- Connects an installer's wire to one fixed contact of a small switch block. Four per switch, all alike: 800,000 a year.
- Datum: y 0 midway between opposite contacts, z 0 at the contact's centre; y points outward.
- Contact: silver rivet, head 3 across and 1 high, shank 1.5; its face must stand upright at y 1.1. The bridge strikes it with about 1 N.
- Wire: up to 1.5 mm², under an M3 x 5 screw and a 6 mm square washer, 0.6 thick. Screw axis upright at y 7.5; washer seat at z 7.2.
- Case: plastic, open at the top for assembly. Slot 6.2 wide for the contact end, floor at z -2.4. A wall, from y 10.6 outward for one pair and 11.2 for the other, can support the wire end.
- 5 A at 250 V.

The contact face stands upright and the screw's seat lies flat, so the part is an angle. At 800,000 a year a progressive die makes it complete from 0.8 mm brass strip: pierced, collar extruded and tapped, leg bent, parted off.

- The leg's face is at y 2.1, one rivet head behind the contact face. It stands on the case's floor, and a 1.6 mm hole takes the shank.
- The pad runs out to y 11.6, so its end rests at least 0.4 mm on the wall and does not hang free under the screwdriver.
- Sheet of 0.8 mm would give an M3 screw only 1.6 turns. The collar adds 1 mm, for 3.6 turns.
- The width is 6 mm, to match the washer and drop into the slot.
- The inner bend radius equals the thickness, so the brass does not crack.

Beside the rivet hole, (6 - 1.6) x 0.8 = 3.5 mm² carries the 5 A.

CAD program (CadQuery, mm):

```python
"""Terminal."""

import cadquery as cq

CASE_FLOOR = -2.4
CASE_TOP = 7.2
CONTACT_GAP = 0.5
CONTACT_HOLE = 1.6
FIXED_H = 1
MOVING_H = 0.6
BRIDGE_T = 0.5
TERMINAL_W, TERMINAL_T, TERMINAL_BEND, TERMINAL_END, TERMINAL_Y, COLLAR_H = 6, 0.8, 0.8, 11.6, 7.5, 1
LEG_Y = CONTACT_GAP / 2 + BRIDGE_T / 2 + MOVING_H + FIXED_H

outer_bend = TERMINAL_BEND + TERMINAL_T

terminal = (
    cq.Workplane("YZ")
    .moveTo(LEG_Y, CASE_FLOOR)
    .lineTo(LEG_Y, CASE_TOP - outer_bend)
    .tangentArcPoint((outer_bend, outer_bend))
    .lineTo(TERMINAL_END, CASE_TOP)
    .lineTo(TERMINAL_END, CASE_TOP - TERMINAL_T)
    .lineTo(LEG_Y + outer_bend, CASE_TOP - TERMINAL_T)
    .tangentArcPoint((-TERMINAL_BEND, -TERMINAL_BEND))
    .lineTo(LEG_Y + TERMINAL_T, CASE_FLOOR)
    .close()
    .extrude(TERMINAL_W / 2, both=True)
)

# extruded collar, tapped ISO M3
collar = (
    cq.Workplane("XY", origin=(0, TERMINAL_Y, CASE_TOP - TERMINAL_T))
    .circle((3 + TERMINAL_T) / 2)
    .extrude(-COLLAR_H)
)
screw_hole = (
    cq.Workplane("XY", origin=(0, TERMINAL_Y, CASE_TOP))
    .circle(1.5)
    .extrude(-(TERMINAL_T + COLLAR_H))
)
contact_hole = (
    cq.Workplane("XZ", origin=(0, LEG_Y, 0))
    .circle(CONTACT_HOLE / 2)
    .extrude(-TERMINAL_T)
)

result = terminal.union(collar).cut(screw_hole).cut(contact_hole)
```
